- Job: takes the load between a hanging ball launcher's bracket and the painted top of a table tennis table.
- Datum: the table's end edge, at the playing surface; distances run inward and up.
- The bracket is 97 mm wide and reaches 62 mm inward. Its underside stands 4 mm above the table, but level with it in the last millimetre at the edge.
- Within the first 20 mm from the edge, the bracket has room for a locating feature up to 14 mm above the table.
- The bracket hangs on a pin 25 mm outside the edge. The further inward the load acts, the harder the bracket twists about that pin.
- Load: 416 N down while somebody leans on the robot, about 215 N for months on end, plus sideways tugs from a net.
- Indoors. It must not mark or slip on the paint.
- 2,000 a year.

The load is small for rubber, so its position matters more than its area. I make the pad 35 mm long, from 1 to 36 mm inside the edge, over the bracket's full 97 mm. At 416 N the pressure is 416 / (35 × 97) = 0.12 MPa. A pad that ran to the bracket's nose would move the load's centre from about 18 to 31 mm inside the edge, and raise the twist on the pin by at least 30%.

The pad is 5 mm thick: it fills the 4 mm gap under the bracket and lifts the bracket by 1 mm. A key 12 mm wide rises to 12 mm at the edge side. It sits in a groove, so a pull toward the table pushes on the groove's wall and not on the glue alone.

The underside of a 4 mm pad is level with the bracket's in the last millimetre at the edge. Once the rubber gives, the bare bracket bears on the paint there and can mark it. With the fifth millimetre, the unloaded bracket stands 1 mm clear at the edge. At 416 N even the 12 mm key gives only about 0.12 / 4 × 12 = 0.4 mm, with 4 MPa for rubber of 60 Shore A. The rest is for creep and for the bracket's ribs, which sink in a little. The launcher hangs 1 mm higher, which its adjustable pads under the table top take up.

NBR is moulded in one piece. The key's sides and the ends taper slightly, so that it leaves the mould and enters the bracket easily.

Plain NBR can stain paint in months of contact, as plasticiser and antioxidant creep out of it, so the material's name alone doesn't meet the brief. I choose a non-staining NBR compound of 60 Shore A, with a phenolic antioxidant and without migrating plasticiser. The order must name all this, and a loaded sample must first lie on the table's paint in the warm.

CAD program (OpenSCAD, mm):

```openscad
// Bracket cushion, which keeps the bracket off the table. The table's edge is at y = 0 and its top at z = -1; the bracket's lowest underside is at z = 0; inward is -y.

$fn = 96;

LUG_X = 58.5;
LUG_W = 19;
CUSHION_Y = [-36, -1];
CUSHION_T = 5;
CUSHION_KEY = [12, 12];
CUSHION_AT = [0, 0, -1];  // it stands 1 below the bracket, whose bare edge so stays off the paint
DRAFT = 2;

BRACKET_HALF = LUG_X - LUG_W / 2 - 0.5;

// In y and z
module cushion_section() {
    front = CUSHION_Y[0];
    back = CUSHION_Y[1];
    wide = CUSHION_KEY[0];
    high = CUSHION_KEY[1];
    polygon([
        [front, 0],
        [back, 0],
        [back - 0.3, high],
        [back - wide + 0.2, high],
        [back - wide, CUSHION_T],
        [front + 0.1, CUSHION_T]
    ]);
}

// In x and z: the ends lean inward by the draft, from BRACKET_HALF at z = 0
module drafted_ends(low, high) {
    x_low = BRACKET_HALF - low * tan(DRAFT);
    x_high = BRACKET_HALF - high * tan(DRAFT);
    polygon([[-x_low, low], [x_low, low], [x_high, high], [-x_high, high]]);
}

// Non-staining NBR, 60 Shore A, without migrating plasticiser
module cushion() {
    translate(CUSHION_AT)
        intersection() {
            rotate([90, 0, 90])
                linear_extrude(height = 120, center = true)
                    cushion_section();
            rotate([90, 0, 0])
                linear_extrude(height = 60)
                    drafted_ends(-1, 20);
        }
}

cushion();
```
